We need a raised plate for each flank of the toy engine's boiler, just for looks, like a cover on a real one. The boiler barrel is 32 mm across outside and is rolled from thin sheet after all its press work is done.

Measure from the barrel's axis. Along the boiler there are 40.5 mm free between two raised bands. On the left flank a sliding rod passes; its top edge lies 2.2 mm below the axis and its inner face 16.7 mm from the engine's middle plane. The foot of the dome comes down to 13 mm above the axis. The plate carries no load, but small fingers will run over it, so no edge may stand off the barrel. It is painted together with the boiler. Two an engine makes 16,000 a year.

A panel pressed into the boiler sheet would cost no extra piece, but the rolling that follows would flatten it. So this is a separate piece of 0.3 mm tinplate, blanked and then curved on the multi-slide, and soldered to the barrel before painting.

Its inner face has the barrel's own 16 mm radius, so the edges lie down all round and solder can draw in under them. It spans 22°, which is 6.2 mm round the barrel, and is 16 mm long. That fits easily between the rod and the dome's foot, and between the bands. At 0.3 mm its outside is at 16.3 mm radius, so even level with the axis it would stay inside the rod's inner face at 16.7. The shape is the same from either end, so one pattern serves both flanks.

CAD program (OpenSCAD, mm):

```openscad
// Panel.

$fn = 96;

TIN = 0.3;
BOILER_R = 16;
PANEL_L = 16;
PANEL_ARC = 22;

// The raised side panel, soldered on like the bands
module panel() {
    rotate([0, 0, -PANEL_ARC / 2])
        rotate_extrude(angle = PANEL_ARC, $fn = 360)
            translate([BOILER_R, 0])
                square([TIN, PANEL_L]);
}

panel();
```
